Two caps seal the ends of the vane in an oil-lubricated vacuum pump, so the yearly need is 600,000. Each rubs along an aluminium wall at up to 19 m/s, in oil of up to 150 °C, pressed on by as much as 60 N.

Datum: the middle of the vane's end face. The vane is 8.8 mm thick and 21.7 mm high. Its end has a full-height groove, 3.25 mm wide at the mouth, 3.07 mm at the bottom and 5.25 mm deep. The wall lies 3.2 mm beyond the end face when the vane is centred between both walls, and its shape is laid out for a tip of 7 mm radius. The chamber is 22 mm deep. The cap must move freely outward to the wall, and must never catch on the mouth of the rotor's 9 mm slot as it is drawn in.

The cap is the wearing face, so it must be kind to aluminium: I choose graphite-filled phenolic without glass, transfer-moulded and then tumbled to remove flash. The mould parts at the cap's widest point, which keeps the flash line off the rubbing nose.

The nose has the wall's 7 mm tip radius and stands 3 mm high, which leaves 0.2 mm of float at each end of the vane. A tongue 3 mm wide and 5 mm long, tapered by 1°, slides in the groove.

At 8.4 mm the cap is 0.2 mm inside each flank of the vane. The tongue lets it shift sideways by only about 0.13 mm, so it cannot stand proud and strike the slot; 0.4 mm chamfers on the inner corners help. Height is 21.75 mm as moulded, with 0.25 mm of play on the bench.

The part in CadQuery (millimetres):

```python
"""Tip cap."""

import math

import cadquery as cq

DEPTH = 22
TIP_R = 7
SLOT_PLAY = 0.2
MOULDED_PLAY = 0.25
SLOT_W = 9
VANE_T, NOSE, TONGUE_W, TONGUE_L = SLOT_W - SLOT_PLAY, 3, 3, 5
TIP_T, TIP_H, TIP_CHAMFER = VANE_T - 0.4, DEPTH - MOULDED_PLAY, 0.4  # a cap stays within the vane's flanks however it floats

# Round nose on a tongue that floats in the vane
flank_x = NOSE - TIP_R + math.sqrt(TIP_R**2 - (TIP_T / 2) ** 2)  # where the nose meets the flanks
cap = (
    cq.Workplane("XY")
    .moveTo(0, -TIP_T / 2)
    .lineTo(flank_x, -TIP_T / 2)
    .threePointArc((NOSE, 0), (flank_x, TIP_T / 2))
    .lineTo(0, TIP_T / 2)
    .close()
    .extrude(TIP_H / 2, both=True)
    .edges("|Z and <X")
    .chamfer(TIP_CHAMFER)
)
tongue = cq.Workplane("ZY").rect(TIP_H, TONGUE_W).extrude(TONGUE_L, taper=1)

result = cap.union(tongue)
```
